Near the top of a hand truck, a short socket tube has to be held behind each upright rail. Both are 30 mm tubes in one vertical plane, and their axes cross at a right angle; take that point as datum. The rail's open top is 38 mm below it and must stay clear for a sliding handle. The socket starts 25 mm behind it and runs back to 130 mm. In cart use a handle stands in the socket, and 200 N pushes along the rail's direction at a grip 775 mm from the datum, on the side away from the socket. A castor also presses 484 N along the socket towards the rail's side. Each joint has one of these parts on either side, so 80,000 are needed a year.

The tubes don't touch, so the plates carry everything between them. Both tubes have the same diameter, so one flat plate lies against the sides of both, and a pair of plates keeps the socket from twisting.

I stamp the plates from 3 mm S355. The outline is a slanting band. One end runs about 60 mm along the rail and the other about 65 mm along the socket, each reaching the tube's middle line. There the plate touches the tube, so its edge can be welded straight to it.

At its narrowest the band is 41 mm wide. The handle gives about 158 N m there and the castor about 27 N m. Shared by two plates of 832 mm³ each, that is about 111 MPa.

The upper corner on the rail stops 3 mm below the open top, and the nose starts 2 mm behind the socket's mouth, so both mouths stay free of weld. All corners have a 2 mm radius for the die and the paint.

The part in CadQuery (millimetres):

```python
"""Gusset. Laps one side of a rail and of a socket up to their middles, which cross at its origin."""

from math import radians, tan
import cadquery as cq

CORNER_R = 2
SOCKET_Z = 946
GUSSET_TOP, GUSSET_LOW, GUSSET_SLOPE, GUSSET_NOSE = 905, 844, 48, 27
GUSSET_T = 3  # a plate on each side of a rail, so that the socket can't twist


def gusset_corners():
    low, top = SOCKET_Z - GUSSET_LOW, SOCKET_Z - GUSSET_TOP
    return [(0, -top), (0, -low), (low / tan(radians(GUSSET_SLOPE)), 0), (GUSSET_NOSE, 0)]


gusset = (
    cq.Workplane("XY")
    .polyline(gusset_corners())
    .close()
    .extrude(GUSSET_T)
    .edges("|Z")
    .fillet(CORNER_R)
)

result = gusset
```
